A robot's forearm is rolled by a hollow reducer, and this is the gear on its input. A pinion of 30 teeth, module 1.5, 20° pressure angle, drives it from an axis 66 mm away.

Zero is the end face of the reducer's input shaft, positive away from the reducer. The shaft's end is a 54 mm flange with a 36 mm bore and six M4 threads, 6 deep, on a 45 mm circle. The reducer's housing begins at -7. The pinion's teeth run from -0.5 to 14.5. A fixed cable tube, 34 mm thick, passes through the middle. The chamber's wall stands at 21.5 near the axis, and at 17.5 beyond 44 mm radius.

Peak torque is 8.5 N m, reversing, at up to 3,100 rpm in grease. Flank grinding is bought in. Quantity 300 a year.

At 66 mm from a 30-tooth pinion, module 1.5 gives 88 - 30 = 58 teeth and a tip diameter of 90 mm. The teeth run from -2 to 15, so the pinion's whole width stays in mesh with 0.5 mm or more to spare at each end.

The 2 mm below zero also make a rim round the shaft's flange. Its 54 mm bore is ground and centres the gear, so the screws only clamp. At peak each of the six carries 8.5 / 0.0225 / 6 = 63 N across.

The bore is 38 mm, 2 mm clear of the fixed tube all round. It leaves only 1.25 mm of metal inside each 4.5 mm screw hole, which is the thin spot; the flange backs it up. The screw heads end at 19, still 2.5 mm from the wall.

Blank turned from 16MnCr5, then hobbed and case-hardened, with the flanks ground outside.

The part in FreeCAD (millimetres):

```python
"""J4 gear."""

import math
import FreeCAD as App
import Part
from FreeCAD import Vector


def ring(pcd, count, start=0.0, centre=(0, 0)):
    """Spots on a bolt circle."""
    turns = [math.radians(start + 360 * k / count) for k in range(count)]
    return [(centre[0] + pcd / 2 * math.cos(t), centre[1] + pcd / 2 * math.sin(t)) for t in turns]


CLEAR = {4: 4.5}
SW_J4 = {"in_d": 54, "in_pcd": 45}  # hollow unit 32
J4_GEAR = {"module": 1.5, "teeth": 58, "width": 17, "backlash": 0.04}


def flank(gear):
    """Half a tooth, from root to tip: (radius, angle from the tooth's middle)."""
    module = gear["module"]
    pitch, pressure = module * gear["teeth"] / 2, math.radians(20)
    base, root, tip = pitch * math.cos(pressure), pitch - 1.25 * module, pitch + module
    half = (math.pi * module / 2 - gear["backlash"]) / (2 * pitch) + math.tan(pressure) - pressure
    points = []
    for k in range(5):
        r = root + (tip - root) * k / 4
        roll = math.acos(min(base / r, 1))
        points.append((r, half - math.tan(roll) + roll))
    return points


def toothed(count, half, z):
    """A wheel's outline from half a tooth, at height z."""
    def place(r, a):
        return Vector(r * math.cos(a), r * math.sin(a), z)

    edges, step = [], 2 * math.pi / count
    for k in range(count):
        middle = k * step
        up = [place(r, middle - a) for r, a in half]
        down = [place(r, middle + a) for r, a in half[::-1]]
        for points in (up, down):
            curve = Part.BSplineCurve()
            curve.interpolate(points)
            edges.append(curve.toShape())
            if points is up:
                edges.append(Part.LineSegment(up[-1], down[0]).toShape())
        after = place(half[0][0], middle + step - half[0][1])
        edges.append(Part.LineSegment(down[-1], after).toShape())
    return Part.Wire(edges)


def teeth(gear, z):
    """Extrudes involute spur teeth up from z."""
    return Part.Face(toothed(gear["teeth"], flank(gear), z)).extrude(Vector(0, 0, gear["width"]))


gear = teeth(J4_GEAR, -2)

# Bore, and the recess with its chamfered mouth
in_r = SW_J4["in_d"] / 2
gear = gear.cut(Part.makeCylinder(in_r, 2, Vector(0, 0, -2)))
gear = gear.cut(Part.makeCone(in_r + 0.5, in_r, 0.5, Vector(0, 0, -2)))
gear = gear.cut(Part.makeCylinder(19, J4_GEAR["width"] + 2, Vector(0, 0, -3)))

# Screw holes
for x, y in ring(SW_J4["in_pcd"], 6):
    gear = gear.cut(Part.makeCylinder(CLEAR[4] / 2, J4_GEAR["width"] + 1, Vector(x, y, -2)))

result = gear
Part.show(result)
```
